This collar closes the open end of a pen holder, guides the pen and stops it from springing out.

From the holder's end face inward: an M22 × 1.5 thread in aluminium, 14.5 mm deep, with a 20 mm bore behind it. The holder is 30 mm across outside. The pen is acetal. Its shaft is 16.9 mm thick and passes through you; its head is 19.9 mm across and must come to rest 12 mm below the end face, pushed by a 3.6 N spring. The pen slides 8 mm in use, all day long. Its nib stands 106 mm out and is dragged sideways across a board with about 2 N.

Students open it by hand to change the spring. Make 400 a year, for a dusty classroom.

An acetal pen slides well in brass, and a brass thread does not seize in an aluminium holder that students open often. C360 also turns quickly, and the collar is a turned part with one knurled rim.

The neck is 12 mm long, because its end is the stop for the pen's head. With the 5 mm head of the collar this gives a guide 17 mm long, bored to 17 mm. The pen has 0.1 mm of play, and the long guide limits how far the dragged nib can tilt it. Both ends of the bore are chamfered.

The thread covers the inner 9 mm of the neck. Behind it a relief of 20 mm by 3 mm lets the collar screw down flat on the holder's face.

The collar's head is 29 mm across, just inside the holder's 30 mm, and tapers toward the pen. It is round, and is tightened by hand. Its rim is only 3 mm high and lies 0.5 mm in from the holder's side, so a smooth one would leave students too little to grip when they open it. The rim therefore has a straight knurl of 0.8 mm pitch over its full 3 mm: 114 grooves, 0.28 mm deep. The head's underside is faced after the knurling, so that no burr holds it off the holder.

The model, in CadQuery:

```python
"""Pen collar."""

import math

import cadquery as cq

LEAD_IN = 0.5

HOLDER = 30
COLLAR_HEIGHT = 5
PEN = 17
COLLAR_THREAD = 22
COLLAR_NECK = 12
KNURL_PITCH = 0.8
KNURL_GROOVES = 114  # one pitch apart round the head

THREAD = COLLAR_THREAD / 2
THREAD_RELIEF = THREAD - 1
HEAD = (HOLDER - 1) / 2
BORE = PEN / 2

# Contours of (radius, height), both listed with rising z
COLLAR_OUTSIDE = [
    (THREAD - LEAD_IN, -COLLAR_NECK),
    (THREAD, -COLLAR_NECK + LEAD_IN),
    (THREAD, -3),
    (THREAD_RELIEF, -3),
    (THREAD_RELIEF, 0),
    (HEAD, 0),
    (HEAD, 3.5 - LEAD_IN),
    (HOLDER / 2 - 3, COLLAR_HEIGHT),
]
COLLAR_INSIDE = [
    (BORE + LEAD_IN, -COLLAR_NECK),
    (BORE, -COLLAR_NECK + LEAD_IN),
    (BORE, COLLAR_HEIGHT - LEAD_IN),
    (BORE + LEAD_IN, COLLAR_HEIGHT),
]

collar = (
    cq.Workplane("XZ")
    .polyline(COLLAR_OUTSIDE + COLLAR_INSIDE[::-1])
    .close()
    .revolve(360, (0, 0), (0, 1))
)

# Straight knurl: square bars, corner inward, cut grooves that run out in the taper
knurl = (
    cq.Workplane("XY")
    .workplane(offset=-COLLAR_HEIGHT)
    .polarArray(HEAD, 180 / KNURL_GROOVES, 360, KNURL_GROOVES)
    .polygon(4, KNURL_PITCH / 2 * math.sqrt(2))
    .extrude(2 * COLLAR_HEIGHT)
)

result = collar.cut(knurl)
```
